This part joins a capillary to the plain glass arm of a nebulizer, by hand and with no more than 25 N along the axis. The arm is 4 mm across, straight for 13 mm from its end, and rounded to 0.2 mm at the edge; the capillary is 1.59 mm across and ends in a flange of 2.5 x 0.8 mm, which must lie flush against the arm's end so that no sample is trapped. Four rubber rings, each 1.75 mm wide and 1.55 mm high when stretched over a 5 mm diameter, are there to keep up the grip on the glass for months, but must stay out of the liquid. Dilute nitric acid at 3 bar and 5 to 60 °C pushes the joint apart with 3.8 N. We need 3,000 a year.

The sample touches this part, and the part has to slide on glass, so it is PTFE. PTFE can't be injection moulded, so it is turned from rod.

The bore is 3.98 mm, 0.02 mm tight on the arm, and 12.5 mm deep, so the arm meets the flat floor before its straight length ends. A 7.3 mm long seat takes the four rings, 7 mm together, and leaves a sleeve only 0.51 mm thick that they can press onto the glass. Pulling with 25 N stresses its 7.2 mm² to 3.5 MPa, against a yield of about 10. The arm reaches 2.8 mm past the sleeve into solid material, which steadies it.

In the floor a 2.45 mm seat takes the flange. Behind it a 1.5 mm land, 4 mm long, seals on the capillary, and then a 1.65 mm hole gives it play. Two grooves give the fingers a hold, and the mouth tapers at 10 degrees a side to find the arm.

The model, in OpenSCAD:

```openscad
// Socket.

$fn = 96;

LAND_D = 1.5;  // where the socket grips the tube and seals on it
FLANGE_T = 0.8;
SOCKET_D = 7.7;
SOCKET_L = 23.5;
SOCKET_CHAMFER = 0.5;
GRIP_D = 6.7;
GRIP_W = 2;
GRIP_FLANK = 0.5;
GRIP_AT = [3.9, 8.5];
SEAT_FROM = 13.8;
SEAT_L = 7.3;
SEAT_D = 5;
SEAT_FILLET = 0.5;
ARM_BORE = 3.98;  // lightly tight on the nebulizer's 4 mm sample arm, which reaches on into the grip
ARM_DEPTH = 12.5;
MOUTH_ANGLE = 10;  // the mouth tapers through the stiff lip
TUBE_LEAD_IN = 0.3;
FLANGE_SEAT = 2.45;
LAND_L = 4;
TUBE_HOLE = 1.65;  // behind the land the tube has play
LIP = SOCKET_L - SEAT_FROM - SEAT_L;
FLOOR = SOCKET_L - ARM_DEPTH;
eps = 0.01;

function slope(length, angle) = length * tan(angle);

module blank() {
    polygon([
        [0, 0],
        [SOCKET_D / 2 - SOCKET_CHAMFER, 0],
        [SOCKET_D / 2, SOCKET_CHAMFER],
        [SOCKET_D / 2, SOCKET_L - SOCKET_CHAMFER],
        [SOCKET_D / 2 - SOCKET_CHAMFER, SOCKET_L],
        [0, SOCKET_L]
    ]);
}

module finger_groove() {
    polygon([
        [GRIP_D / 2, -GRIP_W / 2],
        [SOCKET_D / 2, -GRIP_W / 2 - GRIP_FLANK],
        [SOCKET_D / 2 + eps, -GRIP_W / 2 - GRIP_FLANK],
        [SOCKET_D / 2 + eps, GRIP_W / 2 + GRIP_FLANK],
        [SOCKET_D / 2, GRIP_W / 2 + GRIP_FLANK],
        [GRIP_D / 2, GRIP_W / 2]
    ]);
}

// ring seat: it leaves a thin sleeve that seals on the arm
module ring_seat() {
    translate([SEAT_D / 2 + SEAT_FILLET, SEAT_FROM + SEAT_FILLET])
        offset(r = SEAT_FILLET)
            square([SOCKET_D - 2 * SEAT_FILLET, SEAT_L - 2 * SEAT_FILLET]);
}

difference() {
    rotate_extrude()
        difference() {
            blank();
            for (z = GRIP_AT)
                translate([0, z])
                    finger_groove();
            ring_seat();
        }

    // arm bore and its tapered mouth
    translate([0, 0, FLOOR])
        cylinder(h = ARM_DEPTH + eps, d = ARM_BORE);
    translate([0, 0, SOCKET_L - LIP])
        cylinder(h = LIP + eps, r1 = ARM_BORE / 2,
                 r2 = ARM_BORE / 2 + slope(LIP + eps, MOUTH_ANGLE));

    // flange seat
    translate([0, 0, FLOOR - FLANGE_T])
        cylinder(h = FLANGE_T + eps, d = FLANGE_SEAT);

    // land
    translate([0, 0, -eps])
        cylinder(h = SOCKET_L + 2 * eps, d = LAND_D);

    // tube hole and its lead-in
    translate([0, 0, -eps]) {
        cylinder(h = FLOOR - FLANGE_T - LAND_L + eps, d = TUBE_HOLE);
        cylinder(h = TUBE_LEAD_IN + eps, r1 = TUBE_HOLE / 2 + TUBE_LEAD_IN + eps,
                 r2 = TUBE_HOLE / 2);
    }
}
```
